- It carries a servo motor's torque down to a large gear in a robot's turret.
- Datum: the pinion's lower end, Z up along its axis.
- Gear driven: 105 teeth, module 2.5, 20°, axis 162.5 mm away, teeth from Z 2 to 30. The ratio is 4.2:1.
- Motor, above: flange face at Z 190 with a spigot 5 mm deep. Its shaft is 35 mm across and 50 long, with a 10 x 8 key (hub depth 3.3) and an M10 thread in its end.
- Steadying ball bearing: 50 x 90 x 20 mm, from Z 77 to 97; it goes on from the motor's end.
- Load: 65 N m at peak, reversing; up to 3,000 rpm.
- The pinion has to be held to the shaft from its lower end, on the bench.
- 300 a year.

The motor sits far above the gear, so this pinion is a long shaft with teeth at one end and a socket at the other. The 25 teeth are 32 mm wide and overlap the gear by 2 mm at each side. At 3,000 rpm they meet far more often than the gear's, so I choose 16MnCr5, case hardened over a tough core.

The socket takes in 44 mm of the motor's shaft and ends 1 mm short of its spigot. It is blind, so its keyway is slotted stroke by stroke into a 43 mm undercut at the floor, where the grinding wheel runs out too. The key sees 65 / 0.0175 = 3.7 kN.

Above the 50.02 mm journal the body drops to 49.5 mm, so the bearing passes over it. That leaves 4 mm of wall behind the keyway. An 18 mm bore from the lower end takes the M10 screw's head, which pulls on a 62 mm long web. Bore and journal are ground after hardening.

The model, in build123d:

```python
"""Turret pinion."""

from math import atan2, cos, degrees, hypot, radians, sin
from typing import NamedTuple
from build123d import *

TIGHT_JOURNAL = 0.02
PEDESTAL_TOP = 185
ADAPTER_THICK = 36
MODULE = 2.5
PINION_TEETH = 25
BACKLASH = 0.2
GEAR_LEVEL = 33
PINION_WIDTH = 32
STEADY_LEVEL = 108  # of the pinion's bearing; this, GEAR_LEVEL and PEDESTAL_TOP count from 31 below the pinion's lower end
PINION_BEARING = (50, 90, 20)
UP = (0, 0, 1)
CLEAR = {3: 3.4, 4: 4.5, 5: 5.5, 6: 6.6, 8: 9, 10: 11, 12: 13.5, 16: 17.5, 20: 22}


class Servo(NamedTuple):
    side: float
    length: float
    cap: float
    pilot: float
    circle: float
    screw: int
    flange: float
    shaft: float
    shaft_length: float
    key: tuple  # DIN 6885: width, height, depth in the shaft, depth in the hub
    end_screw: int
    plug: int
    seal: tuple


LONG_SERVO = Servo(180, 313, 40, 114.3, 200, 12, 20, 35, 50, (10, 8, 5, 3.3), 10, 40, (125, 3))


def polar(radius, angle, centre=(0, 0)):
    return centre[0] + radius * cos(radians(angle)), centre[1] + radius * sin(radians(angle))


def outline(*corners):
    """A closed outline through (x, y) or (x, y, corner radius)."""
    with BuildSketch() as sketch:
        with BuildLine():
            Polyline(*[c[:2] for c in corners], close=True)
        make_face()
        for corner in corners:
            if len(corner) > 2:
                fillet(sketch.vertices().sort_by_distance((*corner[:2], 0))[0], corner[2])
    face = sketch.face()
    return Sketch([face if face.normal_at().Z > 0 else -face])


def pierced(shape, circles=(), windows=()):
    """A flat blank: its shape less round holes (points, diameter) and windows."""
    with BuildSketch() as flat:
        add(shape)
        for points, d in circles:
            with Locations(*points):
                Circle(d / 2, mode=Mode.SUBTRACT)
        for window in windows:
            add(window, mode=Mode.SUBTRACT)
    return flat.sketch


def broken(*corners):
    """A profile through (radius, z) or (radius, z, chamfer)."""
    points = []
    for before, corner, after in zip(corners[-1:] + corners, corners, corners[1:] + corners[:1]):
        for other in (before, after) if len(corner) > 2 else ():
            part = corner[2] / hypot(other[0] - corner[0], other[1] - corner[1])
            points.append((corner[0] + (other[0] - corner[0]) * part, corner[1] + (other[1] - corner[1]) * part))
        points += [corner] * (len(corner) == 2)
    return points


def undercut(hole, d, low, high):
    """The corners of a groove in a bore, from the top down."""
    return [(hole / 2, high), (d / 2, high), (d / 2, low), (hole / 2, low)]


SLIP = 0.02  # a radius: the socket's play round the motor's shaft
PINION_JOURNAL = PINION_BEARING[0] + TIGHT_JOURNAL
PINION_LENGTH = PEDESTAL_TOP + ADAPTER_THICK - 6 - GEAR_LEVEL + 2
PINION_SOCKET, PINION_WEB = LONG_SERVO.shaft_length - 6, 62
PINION_SEAT = (STEADY_LEVEL - GEAR_LEVEL + 2, STEADY_LEVEL - GEAR_LEVEL + 3 + PINION_BEARING[2])
PINION_KEYWAY = (LONG_SERVO.key[0], LONG_SERVO.shaft / 2 + LONG_SERVO.key[3], 38)  # width, reach, length
PINION_RELIEF = (43, PINION_LENGTH - PINION_SOCKET, PINION_LENGTH - PINION_KEYWAY[2])  # slotting tool and grinding wheel run out in it: diameter, from, to
PINION_PROFILE = broken((9, 0, 1), (MODULE * (PINION_TEETH + 2) / 2, 0), (MODULE * (PINION_TEETH + 2) / 2, PINION_WIDTH), (27.5, PINION_WIDTH), (27.5, PINION_SEAT[0], 0.5),
                        (PINION_JOURNAL / 2, PINION_SEAT[0]), (PINION_JOURNAL / 2, PINION_SEAT[1]), (24.75, PINION_SEAT[1] + 1), (24.75, PINION_LENGTH, 1),
                        (LONG_SERVO.shaft / 2 + SLIP, PINION_LENGTH, 1), *undercut(LONG_SERVO.shaft + 2 * SLIP, *PINION_RELIEF)[:3], (CLEAR[10] / 2, PINION_LENGTH - PINION_SOCKET),
                        (CLEAR[10] / 2, PINION_LENGTH - PINION_SOCKET - PINION_WEB), (9, PINION_LENGTH - PINION_SOCKET - PINION_WEB))


def toothed(teeth):
    """The outline of an involute spur gear of 20 degrees, with a tooth on +X."""
    pitch = MODULE * teeth / 2
    base, root, tip = pitch * cos(radians(20)), pitch - 1.25 * MODULE, pitch + MODULE

    def roll(radius):
        t = max(radius ** 2 / base ** 2 - 1, 0) ** 0.5
        return degrees(t - atan2(t, 1))

    def half(radius):
        return 90 / teeth - degrees(BACKLASH / 4 / pitch) + roll(pitch) - roll(radius)

    start = max(base, root)
    radii = [start + (tip - start) * k / 4 for k in range(5)]
    with BuildSketch() as sketch:
        with BuildLine():
            for k in range(teeth):
                mid, step = 360 * k / teeth, 360 / teeth
                for side in (-1, 1):
                    Spline(*[polar(r, mid + side * half(r)) for r in radii])
                    if start > root:
                        Line(polar(root, mid + side * half(root)), polar(start, mid + side * half(start)))
                ThreePointArc(polar(tip, mid - half(tip)), polar(tip, mid), polar(tip, mid + half(tip)))
                ThreePointArc(polar(root, mid + half(root)), polar(root, mid + step / 2), polar(root, mid + step - half(root)))
        make_face()
    return sketch.sketch


width, reach, length = PINION_KEYWAY
with BuildPart() as part:
    revolve(Plane.XZ * outline(*dict.fromkeys((min(r, 27.5), z) for r, z in PINION_PROFILE)), Axis.Z)
    extrude(pierced(toothed(PINION_TEETH), [([(0, 0)], 40)]), PINION_WIDTH, UP)
    with Locations((0, 0, PINION_LENGTH - length)):
        Box(reach, width, length, align=(Align.MIN, Align.CENTER, Align.MIN), mode=Mode.SUBTRACT)

result = part.part
```
